While a breaker is closed, this part stands in the way of a finger on the disconnector's shaft, so that nobody can open the disconnector under load. It slides lengthwise in 12.4 mm holes in two 5 mm plates. Datum: the right plate's outer face, positive outward. The other plate spans −214 to −209. The finger sweeps across from 20 to 32. A fork with a 5.2 mm slot drives the part through a cross pin, from −188.7 with the breaker open to 23.4 mm further out with it closed. Withdrawn, it must clear the finger; pushed out, it must cover the finger's whole width. A hard pull on the handle then presses the finger sideways against it with 3.0 kN. It works outdoors behind the box, and 1,000 are made a year.

The finger's middle lies 26 mm outside the plate, so 3.0 kN bends the rod with 79 N m. In a 12 mm round bar that is 465 MPa. Mild steel would stay bent and jam. Hardened and tempered 42CrMo4 yields at about 900 MPa, and can be bought as bright bar that needs only sawing, chamfering, drilling and zinc plating.

The rod is 262 mm long. Withdrawn, it ends at 18, 2 mm short of the finger. Pushed out, it reaches 41.4, more than 9 mm past it. Its inner end then lies at −220.6, still through the far plate.

A 5 mm cross hole, 55.3 mm from the inner end, takes the fork's pin. It lies near the far plate, where bending is small. The ends have a 1 mm chamfer, which leads the rod past the finger if the handle has not quite come home.

The part in build123d (millimetres):

```python
"""Interlock rod, drawn withdrawn. Z points outward, and the right plate's outer face is Z = 380."""

from math import radians, tan
from build123d import *

LEAD_IN = (0.55, 1.5)  # 20 degrees: how much the mouth of a bore opens a side, and over what length
POINTER_AT = (203, 104)
POINTER_LEAN = 28
LOCK_AT = (138, 126)
LOCK_D = 12
LOCK_ENDS = (136, 398)
LOCK_PIN = 5
LOCK_LEAD = 1  # the chamfer that leads the rod past the finger
LOCK_PIN_X = POINTER_AT[0] - (LOCK_AT[1] - POINTER_AT[1]) * tan(radians(POINTER_LEAN))


def half_section(points, plane=Plane.XZ):
    """A closed outline through points (u, v) or (u, v, corner radius)."""
    with BuildSketch(plane) as section:
        with BuildLine():
            Polyline(*[point[:2] for point in points], close=True)
        make_face()
        for u, v, radius in (point for point in points if len(point) == 3):
            fillet(section.vertices().sort_by_distance((u, v, 0))[0], radius)
    return section.sketch


def stepped(start, *steps, bore=0, edge=0.5, lead_in=False):
    """Half the section of a turned piece: steps are (diameter, to z); both ends are chamfered, and the bore's mouths may have a lead-in."""
    points, z = [], start
    for diameter, to in steps:
        points += [(diameter / 2, z), (diameter / 2, to)]
        z = to
    first, last = points[0][0], points[-1][0]
    if edge:
        points = [(first - edge, start), (first, start + edge), *points[1:-1], (last, z - edge), (last - edge, z)]
    if lead_in:
        return half_section([(bore / 2, start + LEAD_IN[1]), (bore / 2 + LEAD_IN[0], start), *points, (bore / 2 + LEAD_IN[0], z), (bore / 2, z - LEAD_IN[1])])
    return half_section([(bore / 2, start), *points, (bore / 2, z)])


def cross_hole(diameter, z, angle=0):
    """A hole through the axis of the part that is being drawn."""
    with Locations(radial(z, angle, 0)):
        Hole(diameter / 2)


def radial(z, angle, radius):
    """On a hub, with the piece's Z pointing away from its axis."""
    return Pos(0, 0, z) * Rot(0, 0, angle) * Rot(0, 90, 0) * Pos(0, 0, radius)


with BuildPart() as rod:
    revolve(stepped(LOCK_ENDS[0], (LOCK_D, LOCK_ENDS[1]), edge=LOCK_LEAD), Axis.Z)
    cross_hole(LOCK_PIN, LOCK_PIN_X)

result = rod.part
```
